To join a motor to a gear reducer, this collar squeezes six slit fingers of a hub onto a plain 14 mm shaft, tightly enough for 6.4 N m at peak in both directions. The fingers are 16 mm outside and reach 12 from a 17.5 mm step to their end at the motor, where the last 1.2 is a bead 16.3 across that the collar must snap over and then be held by. A fitter tightens it with a 4 mm hex key at 9.8 N m, along a line 11.5 mm to the side of the axis at the middle of the collar's length; everything turns at up to 4,000 rpm inside a 42 mm bore, and 3,000 are needed a year.

A 4 mm key fits an M5 screw, and 9.8 N m calls for class 12.9. It pulls about 9,800 N. Even pinching along only two lines, at a friction of 0.1, that holds 0.1 x 9,800 x 0.014 = 13.7 N m, twice the need.

The collar is 42CrMo4, turned to 34 outside, 16 in the bore and 12 long. A single 2 mm slit lets it close. The screw head rests 7.5 from the slit's middle in a 9 mm counterbore, and an M5 x 16 screw engages 7.5 mm of thread on the other side. The head's corner sweeps a radius of 19.9, inside the bore's 21.

At the motor end the bore has a 1.4 mm chamfer, which gives the bead room once the collar has snapped over it. A flat, 1.8 deep opposite the slit, brings collar and screw close to balance. Hole, flat and slit are cut in one set-up, and the collar is blackened.

The model, in build123d:

```python
"""Clamp collar."""

from build123d import *

EDGE, LEAD = 0.3, 0.5
M5 = 5
M5_CLEAR = 5.3
M5_SINK = 9
END_PLAY = 0.2
SLEEVE_D = 16
BEAD_L = 1.2
COLLAR_D, COLLAR_W, COLLAR_SLIT, CLAMP_SEAT = 34, 12, 2, 7.5
BALANCE_FLAT = 1.8  # opposite the slit, so that collar and screw run in balance
CLAMP_OFFSET = 11.5


def contour(*corners):
    """The (diameter, z) points of a turned outline; a corner's third number chamfers it."""
    spots, points = [Vector(c[0] / 2, c[1]) for c in corners], []
    for corner, before, here, after in zip(corners, spots[-1:] + spots, spots, spots[1:] + spots):
        points += [here + (p - here).normalized() * corner[2] for p in (before, after)] if corner[2:] else [here]
    return [(2 * p.X, p.Y) for p in points]


def half_section(*corners):
    """The sketch that is revolved about z."""
    with BuildSketch(Plane.XZ) as half:
        Polygon(*[(d / 2, z) for d, z in contour(*corners)], align=None)
    return half.sketch


half = COLLAR_W / 2
with BuildPart() as collar:
    revolve(half_section((SLEEVE_D, -half, EDGE), (COLLAR_D, -half, LEAD), (COLLAR_D, half, LEAD), (SLEEVE_D, half, BEAD_L + END_PLAY)))
    with Locations((COLLAR_D / 2, 0)):
        Box(COLLAR_D, COLLAR_SLIT, COLLAR_W, mode=Mode.SUBTRACT)
    split(bisect_by=Plane.YZ.offset(BALANCE_FLAT - COLLAR_D / 2))
    with Locations(Location((CLAMP_OFFSET, CLAMP_SEAT, 0), (-90, 0, 0))):
        Hole(M5 / 2)
        Hole(M5_CLEAR / 2, CLAMP_SEAT)
        Cylinder(M5_SINK / 2, COLLAR_D, align=(Align.CENTER, Align.CENTER, Align.MIN), mode=Mode.SUBTRACT)

result = collar.part
```
